We need the back and long walls of the box that closes the cable port of a welding robot's base; 1,200 a year. The datum is the box's centre, x to the right and y up, seen from the base.

- Four standoffs at (±63, ±42) hold the back's inner face 40 mm off the base, with M5 screws.
- The rim presses on a foam seal and must stop 2 mm short of the base. It measures 146 × 110 mm outside.
- Two plates, 1.5 mm thick and 107 mm wide with 1.5 mm corner radii, are welded into the ends.
- Sockets with M45 and M36 threads sit at (−30, −12) and (30, −12). Each has a flat 1.5 mm deep on its +x side and must not turn.
- Two pressed standoffs for a circuit board need 4.2 mm holes at (±35, 32), and an earth stud a 5 mm hole at (58, 22).

Plugs are pulled by hand. Spatter and dust reach the outside.

The back and two walls make a channel, so one sheet with two bends does the job and only the ends need welding. I cut it by laser from 1.5 mm DC01, which folds and welds easily, and paint it once the ends are in, leaving the seats of the earth stud and the sockets bare.

The inside bend radius is 1.5 mm, to match the corners of the end plates. The walls bring the rim to 39.5 mm from the outer face: 1.5 mm of sheet and 40 mm of standoff, less the 2 mm left for the foam.

Each socket hole is a D, 0.3 mm larger in diameter than its thread. Its flat leaves 0.15 mm to the socket's, so the shell can't turn when its nut or plug is tightened. The four screw holes are 5.5 mm, and the standoffs behind them take the clamping force, so the thin walls don't. All holes are cut flat, before folding.

CAD program (FreeCAD, mm):

```python
"""Connector box. x and y start at its centre; z = 0 is the back's outer face, and z runs toward the base."""

import FreeCAD as App
import Part
from FreeCAD import Vector

CLEARANCE = {3: 3.4, 4: 4.5, 5: 5.5, 6: 6.6, 8: 9, 10: 11}  # ISO 273, medium

BOX_DEPTH, BOX_WIDTH, BOX_HEIGHT, BOX_SHEET, SOCKET_Y, SOCKET_DOWN = 40, 146, 110, 1.5, 30, 12
GASKET_SET = 2
EARTH_STUD = (5, 12)
BOX_POSTS = [(y, z) for y in (-63, 63) for z in (-42, 42)]
EARTH_STUD_XY = (58, 22)
BOARD_HOLES = (-35, 35)
BOARD_UP = 32
POWER_SOCKET, SIGNAL_SOCKET = SOCKETS = 45, 36  # thread diameters; neither plug fits the other socket
SOCKET_FLAT = 1.5
SOCKET_PLAY = 0.15
BOX_EDGE = BOX_SHEET + BOX_DEPTH - GASKET_SET


def disc(d, u=0, v=0):
    """A cutter through the back."""
    return Part.makeCylinder(d / 2, BOX_SHEET + 2, Vector(u, v, -1))


def flatted(d, flat):
    """A disc with a flat on +u."""
    return disc(d).cut(Part.makeBox(d, 2 * d, BOX_SHEET + 4, Vector(d / 2 - flat, -d, -2)))


def block(inset, radius):
    """A block up to the box's edge, inset at the back and the walls, with its two long back edges rounded."""
    body = Part.makeBox(BOX_WIDTH, BOX_HEIGHT - 2 * inset, BOX_EDGE - inset,
                        Vector(-BOX_WIDTH / 2, -BOX_HEIGHT / 2 + inset, inset))
    edges = [e for e in body.Edges
             if abs(e.CenterOfMass.x) < 0.01 and abs(e.CenterOfMass.z - inset) < 0.01
             and abs(e.CenterOfMass.y) > 1]
    return body.makeFillet(radius, edges)


def connector_box_sheet():
    """A channel, into whose ends the sides are welded all round. The seats of the earth stud and the sockets are left bare of paint."""
    channel = block(0, 2 * BOX_SHEET).cut(block(BOX_SHEET, BOX_SHEET))
    sockets = [flatted(thread + 2 * SOCKET_PLAY, SOCKET_FLAT).translated(Vector(y, -SOCKET_DOWN, 0))
               for thread, y in zip(SOCKETS, (-SOCKET_Y, SOCKET_Y))]
    holes = [disc(CLEARANCE[5], *p) for p in BOX_POSTS] + [disc(4.2, x, BOARD_UP) for x in BOARD_HOLES] + [disc(EARTH_STUD[0], *EARTH_STUD_XY)]
    return channel.cut(holes + sockets).removeSplitter()


result = connector_box_sheet()
Part.show(result)
```
